One of a car lift's two wheel tracks also houses its drive: a 95 mm cylinder, put in from below, and rope sheaves that take 414 mm of width and go in at the ends. It fits between two crossbeams 4,640 mm apart, with the deck's underside 150 mm above the beams' underside and nothing below that; it carries wheels of 13.2 and 8.8 kN, 3 m apart, and cross ribs are welded under its deck every 284 mm. From its middle, two M18 hose unions pass the outer wall 1,920 and 1,770 mm toward the front, 112 mm up, and M8 screws must be reached from below at 2,262 mm toward each end, 213 mm either side of the centre line; 600 are made a year, for damp halls.

The deck must span 4.6 m and leave its inside free, so I fold a channel with its open side down from 5 mm S355. It is 480 mm wide, which leaves 470 mm inside for the sheaves, and 155 mm deep.

Lips of 45 mm turn inward along the bottom. They put steel where the pull is greatest and leave a 390 mm opening for the cylinder. The heavier wheel at mid-span, with the other not yet aboard, gives about 15.5 kNm; on a section modulus of about 114,000 mm³ that is 136 MPa.

The length of 4,638 mm leaves 1 mm at each beam. All bends have a 10 mm inside radius. The outer wall gets two 19 mm holes for the unions, and the lips four 20 mm holes for a socket on the screws. Laser, press brake and powder coat make it.

The model, in CadQuery:

```python
"""Power runway. z = 0 is the underside, level with the beams'."""

import cadquery as cq

POST_X = 2360
BEAM_Z = 1920
BEAM_W = 80
ROPE_R = 78
ROPE_A = 20
ROPE_SPREAD = 45
SHEAVE_D = 168
KEEPER_R = SHEAVE_D / 2 + 6
KEEPER_PASS = 20
SHEAVE_X, SHEAVE_Y = POST_X - ROPE_A - ROPE_R, ROPE_SPREAD + ROPE_R
RUNWAY_W = 480
RUNWAY_H = 155
RUNWAY_T = 5
RUNWAY_R = 10
RUNWAY_LIP = 45
FACE_X = POST_X - BEAM_W / 2  # a beam's inner face
RUNWAY_END = FACE_X - 1
UNIONS = (-1920, -1770)
UNION_Z = 2032
SIDES = (-1, 1)
CORNERS = [(sx, sy) for sx in SIDES for sy in SIDES]
UP = (True, True, False)

power = True

length = 2 * RUNWAY_END
inside = (
    cq.Workplane("XY", origin=(0, 0, RUNWAY_T))
    .box(length, RUNWAY_W - 2 * RUNWAY_T, RUNWAY_H - 2 * RUNWAY_T, centered=UP)
    .edges("|X")
    .fillet(RUNWAY_R)
)
mouth = cq.Workplane("XY").box(length, RUNWAY_W - 2 * RUNWAY_LIP, 2 * RUNWAY_T, centered=UP)
runway = (
    cq.Workplane("XY")
    .box(length, RUNWAY_W, RUNWAY_H, centered=UP)
    .edges("|X")
    .fillet(RUNWAY_R + RUNWAY_T)
    .cut(inside)
    .cut(mouth)
)

if power:  # for the hose unions, and to reach the rope keepers
    unions = (
        cq.Workplane("XZ")
        .pushPoints([(x, UNION_Z - BEAM_Z) for x in UNIONS])
        .circle(19 / 2)
        .extrude(RUNWAY_W)
    )
    keepers = (
        cq.Workplane("XY")
        .pushPoints([(sx * SHEAVE_X, s * (SHEAVE_Y + KEEPER_R)) for sx, s in CORNERS])
        .circle(KEEPER_PASS / 2)
        .extrude(RUNWAY_T)
    )
    runway = runway.cut(unions).cut(keepers)

result = runway
```
